Under the nose of a robot arm a turning nut sticks out, within reach of hands and cables. It needs a guard. Datum: shaft axis, arm's underside at z = 0, elbow toward +x.

- Nut: Ø39.5 mm, down to z −40 mm. Its fixed bearing ring: Ø48 mm, down to z −17 mm.
- A collar of Ø40 mm on the shaft rises right up to the nut's lower end, so the guard must be open there and no longer than the nut.
- M3 threads in the arm: x 0, y ±39.5 mm, and x 80, y 0.
- When the arm folds, a fixed fitting passes 55 mm from the shaft axis.
- No drive load; it takes knocks and the arm's fast starts and stops, so it should be light.
- It is seen from all sides. Indoors, 800 a year.

A light, visible shell at 800 a year suits injection moulding, and PC-ABS takes knocks. The wall is about 2.5 mm throughout.

The shape follows what it covers. A boss of Ø65 mm surrounds the bearing ring. Below it the boss steps in twice, to about Ø51 mm round the nut's end, with some 3 mm of air there. It ends at z −40 mm, level with the nut, and stays open, so the collar can rise to the nut.

A flat flange of 46 mm radius takes the two side screws and keeps 9 mm from the passing fitting. It runs out in a narrow tail to the third screw, with a fairing between boss and tail.

Every step narrows downward, so the part leaves the mould along the shaft's axis without slides. Most inside corners have a radius of 1.3 mm, and the fairing's outer edges one of 3.8 mm, a wall more, which keeps the thickness even and avoids sink marks.

CAD program (build123d, mm):

```python
"""Nose cover."""

import math
from typing import NamedTuple
from build123d import *

class Holes(NamedTuple):
    """Upright holes of one size: they start at height z and run down (way -1) or up (way 1)."""

    d: float
    spots: list
    z: float
    depth: float
    way: int = -1
    through: bool = False


def paired(*spots):
    """Each place and its mirror image across the middle plane."""
    return [(x, side * y) for x, y in spots for side in (1, -1)]


CLEAR = {3: 3.4, 4: 4.5, 5: 5.5, 6: 6.6, 8: 9}
NOSE_SCREWS = paired((0, 39.5)) + [(80, 0)]
NOSE_WALL, NOSE_FLANGE_R, NOSE_TAIL_R, NOSE_TAIL_X = 2.5, 46, 10, 79
NOSE_PROFILE = [(32.5, 0), (31, -17), (29.5, -18.5), (26.5, -29), (25.5, -30), (25.2, -40)]
FAIRING = [(20, 16, 19.5), (70, 10, 9)]  # x, half width, depth
NOSE_ROUND, FAIRING_BLEND = 1.3, 2  # inside corners, and with one wall more the fairing's outer edges and the room's mouth; where the fairing meets the boss
UP = (Align.CENTER, Align.CENTER, Align.MIN)


def lozenge(rear_r, front_r, length, x=0):
    """Two circles and their tangents: the rear one about x, the front one that far toward -x."""
    s = (rear_r - front_r) / length
    c = math.sqrt(1 - s * s)
    a, b = (x - rear_r * s, rear_r * c), (x - length - front_r * s, front_r * c)
    with BuildSketch() as plan:
        with BuildLine():
            ThreePointArc((a[0], -a[1]), (x + rear_r, 0), a)
            Line(a, b)
            ThreePointArc(b, (x - length - front_r, 0), (b[0], -b[1]))
            Line((b[0], -b[1]), (a[0], -a[1]))
        make_face()
    return plan.sketch


def outline(points, plane=Plane.XZ):
    """A closed polygon; on the XZ plane it is the half section of a turned piece."""
    turn = sum(a[0] * b[1] - a[1] * b[0] for a, b in zip(points, [*points[1:], points[0]]))
    with BuildSketch(plane) as figure:
        with BuildLine():
            Polyline(points if turn > 0 else points[::-1], close=True)
        make_face()
    return figure.sketch


def at_height(figure, z):
    return figure.moved(Location((0, 0, z)))


def aimed(holes):
    return [Location((x, y, holes.z), (0 if holes.way > 0 else 180, 0, 0)) for x, y in holes.spots]


def cut(profile, places):
    """A turned form at each place, to be taken out of a piece."""
    with BuildPart() as form:
        revolve(outline(profile), Axis.Z)
    return [form.part.moved(place) for place in places]


def drill(holes):
    add(cut([(0, -0.1), (holes.d / 2, -0.1), (holes.d / 2, holes.depth + holes.through), (0, holes.depth + holes.through)], aimed(holes)), mode=Mode.SUBTRACT)


def drafted(figure, z0, z1, angle):
    """A plan at z0, drawn to z1 while it narrows."""
    with BuildPart() as form:
        extrude(at_height(figure, z0), abs(z1 - z0), dir=(0, 0, z1 - z0), taper=angle)
    return form.part


def nose_boss(wall):
    """The stepped boss round the spline nut, or with a wall the room in it."""
    steps = [(wall - r, z + (wall / 2 if 0 < k < len(NOSE_PROFILE) - 1 else 0)) for k, (r, z) in enumerate(NOSE_PROFILE)]
    hollow = [z for _, z in steps[1 if wall else 2:-1:2]]  # the inside corner of each step
    with BuildPart() as boss:
        revolve(outline([(0, 0), *steps, (0, NOSE_PROFILE[-1][1])]), Axis.Z)
        fillet([e for e in boss.edges().filter_by(GeomType.CIRCLE) if round(e.center().Z, 2) in hollow], NOSE_ROUND)
    return boss.part


def nose_fairing(wall):
    """The boss's fairing toward the elbow, or with a wall the room in it."""
    (x0, y0, d0), (x1, y1, d1) = FAIRING
    x1 -= wall
    ends = [outline([(wall - y, 0), (y - wall, 0), (y - wall - 2, wall - d), (wall + 2 - y, wall - d)], Plane.YZ.offset(x)) for x, y, d in ((x0, y0, d0), (x1, y1, d1))]
    with BuildPart() as fairing:
        loft(ends, ruled=True)
        extrude(outline([(x1, 0), (x1 + 5, 0), (x1 + 5, -30), (x1 - 8, -30)]), 30, both=True, mode=Mode.SUBTRACT)
        fillet([e for e in fairing.edges() if e.center().Z < -1 and e.center().X > x0 + 1], NOSE_ROUND + NOSE_WALL - wall)
    return fairing.part


def nose_skin():
    with BuildPart() as skin:
        add(nose_fairing(0))
        add(nose_boss(0))
        fillet([e for e in skin.edges(Select.NEW) if e.center().Z < -1], FAIRING_BLEND)
        add(drafted(lozenge(NOSE_TAIL_R, NOSE_FLANGE_R, NOSE_TAIL_X, NOSE_TAIL_X), 0, -NOSE_WALL, 3))
        fillet([e for e in skin.edges(Select.NEW) if e.center().Z < -1], NOSE_ROUND)
    return skin.part


def nose_room():
    """The room in boss and fairing, whose mouth is rounded so that the wall stays even."""
    with BuildPart() as room:
        Box(2 * NOSE_TAIL_X, 2 * NOSE_FLANGE_R, 1, align=UP)
        add(nose_boss(NOSE_WALL))
        add(nose_fairing(NOSE_WALL))
        fillet(room.faces().filter_by(Plane.XY).sort_by(Axis.Z)[-2].inner_wires()[0].edges(), NOSE_ROUND + NOSE_WALL)
    return room.part


with BuildPart() as cover:
    add(nose_skin())
    add(nose_room(), mode=Mode.SUBTRACT)
    drill(Holes(CLEAR[3], NOSE_SCREWS, 0, NOSE_WALL, -1, True))

result = cover.part
```
